Inside the hollow upper arm of a robot, a braided wiring harness about 6 mm thick runs along the axis and must not slap against the wall as the arm swings. The guide holds it central in a smooth 137 mm bore, with its middle 45 mm in from one end of the tube or 73 mm in from the other, where a fitter can still push it by hand; the harness already has its plugs on when the guide is fitted. It bears only the harness's own weight and jolts, in a dry, closed space, and 1000 are needed a year.

Almost no load and a push fit by hand point to soft foam. A flat disc can be cut from sheet on a steel-rule die, with no mould.

The disc must grip the wall without screws or glue. It is 139 mm across, 1 mm over the bore on the radius, because a steel-rule die holds soft foam of this thickness only to about ±0.8 mm. The smallest disc is then 138.2 mm and still grips. With only 0.3 mm on the radius, a disc of 137.6 mm, one may come out at 136.8 mm, 0.2 mm smaller than the bore, and slip. At 10 mm thick it has enough edge to stand square in the tube. The central hole is 6 mm, to hold the braid snugly.

The plugs cannot pass that hole, so the disc is slit from edge to centre and opened round the harness. The bore closes the slit again once the disc is in.

CAD program (FreeCAD, mm):

```python
"""Upper cable guide."""

import FreeCAD as App
import Part
from FreeCAD import Vector

UPPER_BORE = 137
GUIDE_T = 10
GUIDE_GRIP = 1  # on the radius: die-cut foam varies by 0.8 mm either way on the diameter
UPPER_BUNDLE = 6

bore = UPPER_BORE
bundle = UPPER_BUNDLE

# It is slit to open round the harness; the slit is drawn shut
guide = Part.makeCylinder(bore / 2 + GUIDE_GRIP, GUIDE_T)
guide = guide.cut(Part.makeCylinder(bundle / 2, GUIDE_T))

result = guide
Part.show(result)
```
